Job: hold the pins on which five free rollers turn, in one row of a 60 mm omni wheel.

- Steel pins, 2 mm across and 26 mm long, lie square to a radius, 23.5 mm from the wheel's axis and 72° apart
- Rollers measure 21 mm over their bushes and 13 mm at the crown; their barrel follows the wheel's 30 mm radius
- A flat cover with openings for the rollers lies on each side of this part. Five M2.5 screws clamp all three, 23 mm out and midway between rollers
- Hub: 11.96 mm spigot, four M3 screws on a 21 mm circle
- A 2 mm locating pin enters by 0.7 mm, 14.5 mm out in line with one M2.5 screw
- Each roller brings up to 27 N toward the axis and 20 N along its pin
- A worn roller must be replaceable
- Indoor dust; 60 a year

Cross-drilling five pin holes into a solid wheel would be slow, and it would leave each pin to be driven out. If this plate is exactly as thick as the pins, 2 mm, the holes become open slots that a laser cuts in flat 5052 aluminium. The covers shut the pins in, and unscrewing one frees the rollers.

Each slot is 2.1 mm wide and 26.4 mm long. It crosses a pocket 21.6 mm wide, so a pin rests on about 2.2 mm at each end. The ends don't share the load evenly. Just before the next roller, in the other row, takes over, the floor touches 18° from the roller's middle. With levers about the far end's rest, the near end then carries (27 × 18.6 + 20 × 11.3) / 23.8 = 31 N. The round pin meets the slot's flat side along a line, so the aluminium, which yields at about 160 MPa, gives until the contact is 31 / (2.2 × 160) = 0.09 mm wide. That dent is about 0.001 mm deep and does no harm. The force along the pin goes from the roller's bush into the pocket's side.

The pocket's bottom follows the barrel with a gap of 0.7 mm. The arms end at 29 mm radius, 1 mm off the floor. Beside each 2.7 mm clamp hole 1.4 mm of metal is left. A 12 mm bore, four 3.4 mm holes and a 2.3 mm locating hole match the hub and the locating pin.

The part in CadQuery (millimetres):

```python
"""Wheel pin plate."""

import math
import cadquery as cq

M25_CLEAR = 2.7
M3_CLEAR = 3.4
WHEEL_R = 30
ROLLERS = 5
ROLLER_D = 13
ROLLER_AT = WHEEL_R - ROLLER_D / 2
ROLLER_PITCH = 360 / ROLLERS
CORE_L = 20
BUSH_LIP = 0.5
PIN_D, PIN_L = 2, 26
STAR_R = 29
STAR_BORE = 12
PIN_PLATE_T = PIN_D
POCKET_W, POCKET_GAP, POCKET_CORNER = CORE_L + 2 * BUSH_LIP + 0.6, 0.7, 1.5
SEAT_W, SEAT_L = PIN_D + 0.1, PIN_L + 0.4
TIP_AT, BOLT_CIRCLE, BOLTS = 23, 21, 4
CLOCK_AT = 14.5
CLOCK_HOLE = PIN_D + 0.3


def polar(radius, angle):
    return radius * math.cos(math.radians(angle)), radius * math.sin(math.radians(angle))


TIP_HOLES = [polar(TIP_AT, k * ROLLER_PITCH) for k in range(ROLLERS)]
HUB_HOLES = [polar(BOLT_CIRCLE / 2, k * 360 / BOLTS) for k in range(BOLTS)]
thickness = PIN_PLATE_T
tip_hole = M25_CLEAR
pin_seats = True
clocked = True

pocket_r = WHEEL_R + POCKET_GAP
corner_x = 2 * ROLLER_AT - math.sqrt(pocket_r**2 - (POCKET_W / 2) ** 2)
pocket = (
    cq.Workplane("XY")
    .moveTo(2 * ROLLER_AT, -POCKET_W / 2)
    .lineTo(corner_x, -POCKET_W / 2)
    .threePointArc((2 * ROLLER_AT - pocket_r, 0), (corner_x, POCKET_W / 2))
    .lineTo(2 * ROLLER_AT, POCKET_W / 2)
    .close()
    .extrude(thickness)
    .edges("|Z")
    .edges("<X")
    .fillet(POCKET_CORNER)
)
if pin_seats:
    seat = cq.Workplane("XY").center(ROLLER_AT, 0).rect(SEAT_W, SEAT_L).extrude(thickness)
    pocket = pocket.union(seat)

star = (
    cq.Workplane("XY")
    .circle(STAR_R)
    .circle(STAR_BORE / 2)
    .extrude(thickness)
    .pushPoints(HUB_HOLES)
    .circle(M3_CLEAR / 2)
    .cutBlind(thickness)
    .pushPoints(TIP_HOLES)
    .circle(tip_hole / 2)
    .cutBlind(thickness)
)
if clocked:
    star = star.pushPoints([(CLOCK_AT, 0)]).circle(CLOCK_HOLE / 2).cutBlind(thickness)
for k in range(ROLLERS):
    star = star.cut(pocket.rotate((0, 0, 0), (0, 0, 1), (k + 0.5) * ROLLER_PITCH))

result = star
```
